A worm gearmotor of about 12 kg drives a pusher belt, and this part holds it behind a 50 mm square cross tube. Taking the output shaft's axis as datum, the gearbox face has four M8 threads, 15 mm deep, on a 60 mm square, and a turning hub of 40 mm diameter stands out of it. Two M8 screws, 90 mm long, come level through the tube and through 30 mm spacer sleeves, 52 mm to each side of the axis. The drive's peak torque is 45 N m, the surroundings are damp, and 20 are needed a year.

The gearbox has to be screwed to this part first, and the pair then hung on the tube from the other side. So the four gearbox screws are countersunk, which keeps the face toward the tube clear.

The long screws leave 90 - 50 - 30 = 10 mm for thread. A 12 mm S235 plate takes that directly in two tapped holes, with no nuts between plate and gearbox. The same thickness leaves 13 mm of an M8 x 25 countersunk screw in the gearbox's 15 mm threads.

At 104 mm apart, the two fixing screws each take 45 / 0.104 = 430 N from the torque, which is little for M8. The middle hole is 44 mm, so the 40 mm hub turns with 2 mm to spare all round. The outline is a plain 128 x 96 mm rectangle, laser-cut, drilled, tapped and zinc-plated.

The part in FreeCAD (millimetres):

```python
"""Motor plate."""

import FreeCAD as App
import Part
from FreeCAD import Vector

FRONT, REAR = Vector(1, 0, 0), Vector(-1, 0, 0)
SIDES = (-1, 1)
CLEAR = {3: 3.4, 4: 4.5, 5: 5.5, 6: 6.6, 8: 9, 10: 11, 12: 13.5, 16: 16.5}
SUNK_HEAD = 2.24  # times the thread, ISO 10642
SMALL_HUB = 40  # size 50 worm box, IEC 71 B5 motor
FACE_HOLES = 30
THICK = 12
PUSH_MOUNT = 52


def drill(shape, d, way, depth, *points):
    return shape.cut([Part.makeCylinder(d / 2, depth, Vector(*p), way) for p in points])


def countersink(shape, d, way, depth, *points):
    shape = drill(shape, CLEAR[d], way, depth, *points)
    return shape.cut([Part.makeCone(SUNK_HEAD * d / 2, d / 2, (SUNK_HEAD - 1) * d / 2, Vector(*p), way) for p in points])


FACE_SCREWS = [(a * FACE_HOLES, b * FACE_HOLES) for a in SIDES for b in SIDES]

part = Part.makeBox(THICK, 2 * (PUSH_MOUNT + 12), 96, Vector(-THICK / 2, -PUSH_MOUNT - 12, -48))
part = part.makeFillet(6, [e for e in part.Edges if abs(e.CenterOfMass.x) < 0.001])
part = drill(part, SMALL_HUB + 4, FRONT, THICK, (-THICK / 2, 0, 0))
part = countersink(part, 8, REAR, THICK, *[(THICK / 2, y, z) for y, z in FACE_SCREWS])
part = drill(part, 8, FRONT, THICK, *[(-THICK / 2, s * PUSH_MOUNT, 0) for s in SIDES])

result = part.removeSplitter()
Part.show(result)
```
